Two legs of a motion platform push on the right rear of its sheet-metal deck. A part on top of the 5 mm floor skin must spread their force. Coordinates are in mm from the deck's centre, x aft and y right.

- Leg brackets hang below the skin. Their M16 screws come up at (250.0, 633.4), (197.1, 478.2), (423.5, 533.2) and (315.6, 409.8). No nut can be held above. Each bracket's foot is 200 x 73 mm and lies centred along its pair of screws.
- Their 8 mm dowels stand at (227.0, 507.1) and (384.9, 517.9).
- Each leg pushes or pulls up to 9 kN. This also tips its bracket, so a single M16 screw may be pulled with 10 kN.
- Two upright webs, 15 mm thick, stand on the part along x = 147 and x = 350, from y = 270 outward. M8 screws from below hold them at y = 305, 375 and 510 on the first, and 305, 375 and 585 on the second where the part reaches that far.
- A rib's face is at y = 270. The side wall's inner face runs from (130, 638) to (233, 663).
- 30 a year.

The legs' screws need a thread and the thin skin can't give one, so the part is a 20 mm plate of 6061. That gives M16 a thread of 1.25 diameters. The worst pull on a screw is 10 kN. Over about 460 mm² of thread that is 22 MPa. Tightening loads the thread more: even the 80 kN of an 8.8 screw at full torque makes 174 MPa, and 6061-T6 shears at about 205 MPa.

The outline follows the forces. The main area covers both leg brackets except for three outer corners, the worst of which sticks out by 11 mm beside the side wall. Every M16 thread still has at least 14 mm of plate around it. Two fingers, 35 mm wide, run under the webs to y = 275, just short of the rib, and the plate between them is left away. A 9 mm screw hole in a finger keeps at least 12.5 mm on each side. The outer edge stays clear of the side wall.

A flat outline at this volume is laser work. The threads, dowel holes and screw holes are made in a drill jig, because the leg joints take their position from them. The outline's corners have a 10 mm radius, its edges are broken on the router, and the plate is powder-coated. Its threads and dowel holes are plugged for that, and its underside and the two strips under the webs are masked, because powder would spoil the holes' fit and creep under the clamping force of the legs' and the webs' screws.

The part in FreeCAD (millimetres):

```python
"""Joint pad."""

import math
import FreeCAD as App
import Part
from FreeCAD import Vector

FOOT_RADIUS, FOOT_SPREAD = 800, 95  # lower joints: from the middle, and to each side of a corner
HEAD_RADIUS, HEAD_SPREAD = 590, 100  # upper joints
CLEAR = {3: 3.4, 4: 4.5, 5: 5.5, 6: 6.6, 8: 9, 10: 11, 12: 13.5, 16: 17.5}
CLEVIS_DOWEL = (45, -35)
DOWEL_D = 8
HANGER_BOLTS = [(-82, -16), (82, -16)]
RIB_LINE = 20
LONG_RIB_Y = 250
PAD_T = 20
REAR_PAD = [(130, 275), (165, 275), (165, 440), (332, 345), (332, 275), (367, 275), (367, 400), (476, 529), (252, 658), (130, 630)]  # the right one
OUTRIGGER_X = (147, 350)
OUTRIGGER_SCREWS = ((35, 105, 315), (35, 105, 240))
X, Y, Z = Vector(1, 0, 0), Vector(0, 1, 0), Vector(0, 0, 1)


def outline(points, radius=0):
    face = Part.Face(Part.makePolygon([Vector(*p) for p in points + points[:1]]))
    plate = face.extrude(Z * PAD_T)
    if radius:
        corners = [e for e in plate.Edges if e.BoundBox.ZLength > PAD_T / 2]
        plate = plate.makeFillet(radius, corners)
    return plate


def hanger_at(side):
    """The upper clevis on that side of the pad at +x, in the deck's frame; it hangs upside down."""
    head = Vector(HEAD_RADIUS, side * HEAD_SPREAD, 0)
    way = App.Rotation(Z, 60 * side).multVec(Vector(FOOT_RADIUS, -side * FOOT_SPREAD, 0)) - head
    turn = App.Rotation(Z, math.degrees(math.atan2(way.y, way.x)) - 90)
    return App.Placement(head, turn * App.Rotation(Y, 180))


def plan(frame, points):
    return [frame.multVec(Vector(*p)) for p in points]


RIGHT_PAD_AT = App.Placement(Vector(0, 0, 0), App.Rotation(Z, 60))
PAD_BOLTS = [p for s in (-1, 1) for p in plan(hanger_at(s), HANGER_BOLTS)]
PAD_DOWELS = [p for s in (-1, 1) for p in plan(hanger_at(s), [CLEVIS_DOWEL])]
OUTRIGGER_FEET = [Vector(x, LONG_RIB_Y + RIB_LINE + station, 0)
                  for rear, x in enumerate(OUTRIGGER_X) for station in OUTRIGGER_SCREWS[not rear]]


def holes(*rows):
    """Cutters for round holes: (diameter, places), ..."""
    return [Part.makeCylinder(d / 2, PAD_T + 2, Vector(p.x, p.y, -1)) for d, spots in rows for p in spots]


pad = outline(REAR_PAD, 10)
pad = pad.cut(Part.makeCompound(holes(
    (16, plan(RIGHT_PAD_AT, PAD_BOLTS)),
    (DOWEL_D, plan(RIGHT_PAD_AT, PAD_DOWELS)),
    (CLEAR[8], OUTRIGGER_FEET),
)))

result = pad
Part.show(result)
```
